- The fixed core of a solenoid: it attracts a hollow plunger, and it houses the shaft's front bearing and wiper.
- Stations count from the actuator's mounting face, along the axis.
- Flange: 20 mm bore up to station 5, where its flat seat lies. Nothing may stand proud of station 0. The joint must be permanent and carry flux.
- Wiper 8 x 15 x 3 mm, at stations 1 to 4, pressed in from the front.
- Ball bushing 8 x 15 x 17 mm, at stations 12.5 to 29.5, held by a 1 mm snap ring for a 15 mm bore. It must line up with seats in the housing that are machined from the rear.
- Plunger: travels 22 mm. At its foremost, its socket measures 29 mm at station 8, tapers at a 5.5° half angle to 24.9 mm at 29.5, then at 12.5° to 22.6 mm at 34.5. It must never touch the cone.
- Outward stop: a rubber ring, 22 by 14 mm, meets the core's tip at station 32.
- Coil former: 34 mm bore, centred on the core between stations 5 and 7.
- Quantity: 3,000 a year.

Everything here is round about one axis and must carry flux, so I turn it from mild steel bar. The outside repeats the plunger's socket with a 0.35 mm gap all round: 24.2 mm across at station 29.5 and 23 mm at the tip. A wider gap costs pull.

A 33.8 mm collar, 2 mm high, lands on the flange and centres the coil former. Ahead of it a 19.94 mm spigot enters the flange's bore with 0.06 mm for braze, and ends 0.5 mm under the mounting face.

The bushing's 15 mm seat opens to the rear, so it can be bored after brazing in the same clamping as the housing's seats. It ends on a shoulder at station 12.5, and a 15.5 mm groove takes the snap ring. Even at the groove 4.1 mm of wall remain. A 9 mm bore lets the shaft through to the wiper's own 15 mm seat at the front.

CAD program (build123d, mm):

```python
"""Pole. z = 0 is the mounting face. The bushing's seat opens to the rear, at the cone's tip, so that it is bored in one clamping with the housing's seats."""

import math
from build123d import *

STROKE = 22
LEAD_IN = 0.5  # chamfer at seats, spigots and shaft ends
FLANGE_T = 6
FLANGE_BORE = 20
RECESS_L = 1
BRAZE_GAP = 0.06  # on the diameter
BUSH_D, BUSH_L, BUSH_SUNK = 15, 17, 2.5  # ball bushing of size LM8S in an H7 seat, between a shoulder and a snap ring
SEAL_L, SEAL_AT = 3, 1  # wiper 8 x 15 x 3
SNAP_GROOVE_D = 15.5
SNAP_GROOVE_W = 1.1
TAPER, TIP_TAPER, TIP_L = 5.5, 12.5, 2.5  # half angles of socket and pole, along their length and at the pole's tip
MOUTH_D = 29
SPIGOT_SUNK = 0.5  # stays under the mounting face at the plate's least thickness
POLE_COLLAR_D, POLE_COLLAR_L, POLE_BORE = 33.8, 2, 9
MOUTH_CLEAR, CONE_GAP = 1, 0.35  # axial and radial, at full stroke
OVERLAP = 2  # of mouth and pole, at rest
COIL_AT = FLANGE_T - RECESS_L
CONE_AT = COIL_AT + POLE_COLLAR_L
ARMATURE_AT = CONE_AT + MOUTH_CLEAR + STROKE
POLE_L = ARMATURE_AT + OVERLAP
FRONT_SEAT_AT = POLE_L - BUSH_SUNK - BUSH_L
SLOPE, TIP_SLOPE = math.tan(math.radians(TAPER)), math.tan(math.radians(TIP_TAPER))
SOCKET_KNEE_L = STROKE + OVERLAP - TIP_L
SOCKET_KNEE_D = MOUTH_D - 2 * SOCKET_KNEE_L * SLOPE
POLE_ROOT_D = MOUTH_D - 2 * CONE_GAP + 2 * MOUTH_CLEAR * SLOPE
POLE_KNEE_D = SOCKET_KNEE_D - 2 * CONE_GAP
POLE_TIP_D = POLE_KNEE_D - 2 * TIP_L * TIP_SLOPE


def half_section(*points):
    """Half of a turned piece's section, from (diameter, z) corners."""
    return Polygon(*[(d / 2, z) for d, z in points], align=None)


def corners(sketch, *points):
    """The corners of a half section at these (diameter, z)."""
    return [min(sketch.vertices(), key=lambda v: math.hypot(v.X - d / 2, v.Y - z)) for d, z in points]


spigot, wiper = FLANGE_BORE - BRAZE_GAP, SEAL_AT + SEAL_L
with BuildPart() as pole:
    with BuildSketch(Plane.XZ) as body:
        half_section((BUSH_D, SPIGOT_SUNK), (spigot, SPIGOT_SUNK), (spigot, COIL_AT), (POLE_COLLAR_D, COIL_AT), (POLE_COLLAR_D, CONE_AT), (POLE_ROOT_D, CONE_AT),
                     (POLE_KNEE_D, POLE_L - TIP_L), (POLE_TIP_D, POLE_L), (BUSH_D, POLE_L), (BUSH_D, FRONT_SEAT_AT), (POLE_BORE, FRONT_SEAT_AT),
                     (POLE_BORE, wiper), (BUSH_D, wiper))
        chamfer(corners(body, (BUSH_D, SPIGOT_SUNK), (spigot, SPIGOT_SUNK), (POLE_COLLAR_D, CONE_AT), (BUSH_D, POLE_L)), LEAD_IN)
        with Locations((BUSH_D / 2, FRONT_SEAT_AT + BUSH_L)):
            Rectangle(SNAP_GROOVE_D - BUSH_D, SNAP_GROOVE_W, align=(Align.CENTER, Align.MIN), mode=Mode.SUBTRACT)
    revolve(axis=Axis.Z)

result = pole.part
```
